A cable chain on a moving robot axis needs a straight bed to roll out on, level and free of snags. Lengthwise sizes run from the two M3 screws, 10 mm apart across, that hold the chain's fixed end: the tray rests there on a 3 mm bracket and on two more at 192 and 359 mm, each with M3 threads at the same spacing, and the chain, 30 mm wide and 21 mm high, lies in it with its loop reaching 499 mm at the far end of travel, while its end bracket starts at -7 and four cables up to 5 mm thick come in from that side. One of them feeds a 200 V motor, so the tray must be earthed, which it is through its plated brackets. Chain and cables weigh well under a kilogram, the shop is dry but has chips, and 200 trays a year are needed.

A plain U channel does the whole job, so the tray is 6063-T6 profile, 40 x 25 x 3 mm, sawn to 568 mm and drilled. It is anodised, but its underside must stay bare where the three brackets touch, over 26 mm of length at each, because anodising insulates and would cut the tray off from earth.

Inside it is 34 mm wide and 22 mm deep. The chain has 2 mm on each side, and a straight run lies just below the rim, so nothing catches it from the side.

The tray starts 45 mm before the fixed-end screws, which shields the cables where they enter through the open end. It runs on to 523 mm, 24 mm beyond the loop's farthest point.

At 192 and 359 mm the screws are countersunk, because the chain rolls over them. At the fixed end the holes are plain: the chain's own screws pass through the tray into the bracket and hold both. The last 164 mm hang free, which a channel of this depth carries easily.

The part in build123d (millimetres):

```python
"""Chain tray.

x runs from the end where the cables enter, so the fixed-end screws stand at x = 45; z runs up from the underside.
TRAY_X, CHAIN_FIXED_X and STRAPS_X are places along the robot, and only their differences count here.
"""

from collections import namedtuple
from build123d import *

PITCH = {2: 0.4, 2.5: 0.45, 3: 0.5, 4: 0.7, 5: 0.8}  # ISO 261 coarse threads
CLEAR = {2: 2.4, 2.5: 2.9, 3: 3.4, 4: 4.5, 5: 5.5}  # ISO 273 medium holes
SINK = 2.24  # ISO 10642 head over thread diameter
REAM_STOCK, REAM_ROOM = 0.2, 0.6  # a reamed hole is drilled this much smaller and, if blind, deeper
SLOT_ROOM = 0.6  # the second dowel of a pair lies in a slot this much longer than wide
EDGE_BREAK = 0.3  # on cut edges, and as the lead-in of dowel holes
CHAIN_FIXED_X = -179
CHAIN_HOLES = (23, 5)
TRAY_X, TRAY_L, TRAY_W, TRAY_H, TRAY_WALL = -247, 568, 40, 25, 3
STRAPS_X = (CHAIN_FIXED_X - CHAIN_HOLES[0], -10, 157)
DOWN = (0, 0, -1)
SIDES = (-1, 1)
CUT = Mode.SUBTRACT
STANDING = (Align.CENTER, Align.CENTER, Align.MIN)
Bore = namedtuple("Bore", "kind at way d depth thread through sink counter along", defaults=(0, True, 0, None, None))


def clearance(at, way, size, depth, sunk=False, counter=None):
    return Bore("drill", at, way, CLEAR[size], depth, sink=SINK * size * sunk, counter=counter)


def rod(at, way, d, length, mode=Mode.ADD):
    with Locations(Plane(at, z_dir=way)):
        Cylinder(d / 2, length, align=STANDING, mode=mode)


def funnel(at, way, mouth, d, depth=None):
    with Locations(Plane(at, z_dir=way)):
        Cone(mouth / 2, d / 2, depth or (mouth - d) / 2, align=STANDING, mode=CUT)


def dowel_slot(h):
    for width, depth, taper in ((h.d, h.depth, 0), (h.sink, EDGE_BREAK, 45)):
        with BuildSketch(Plane(h.at, x_dir=h.along, z_dir=h.way)) as outline:
            SlotCenterToCenter(SLOT_ROOM, width)
        extrude(outline.sketch, depth, taper=taper, mode=CUT)


def drill(*groups):
    for h in (h for group in groups for h in group):
        if h.kind == "slot":
            dowel_slot(h)
            continue
        rod(h.at, h.way, h.d - PITCH[h.d] if h.thread else h.d, h.depth, CUT)
        if h.thread:
            rod(h.at, h.way, h.d, h.thread, CUT)
        if h.kind == "ream" and not h.through:
            rod(h.at, h.way, h.d - REAM_STOCK, h.depth + REAM_ROOM, CUT)
        if h.sink:
            funnel(h.at, h.way, h.sink, h.d)
        if h.counter:
            rod(h.at, h.way, *h.counter, CUT)


def tray_holes():
    return {
        "bracket": [clearance((x - TRAY_X, s * CHAIN_HOLES[1], TRAY_WALL), DOWN, 3, TRAY_WALL, sunk=True) for x in STRAPS_X[1:] for s in SIDES],
        "chain": [clearance((STRAPS_X[0] - TRAY_X, s * CHAIN_HOLES[1], TRAY_WALL), DOWN, 3, TRAY_WALL) for s in SIDES],
    }


with BuildPart() as p:
    with BuildSketch(Plane.YZ):
        Rectangle(TRAY_W, TRAY_H, align=(Align.CENTER, Align.MIN))
        with Locations((0, TRAY_WALL)):
            Rectangle(TRAY_W - 2 * TRAY_WALL, TRAY_H, align=(Align.CENTER, Align.MIN), mode=CUT)
    extrude(amount=TRAY_L)
    drill(*tray_holes().values())

result = p.part
```
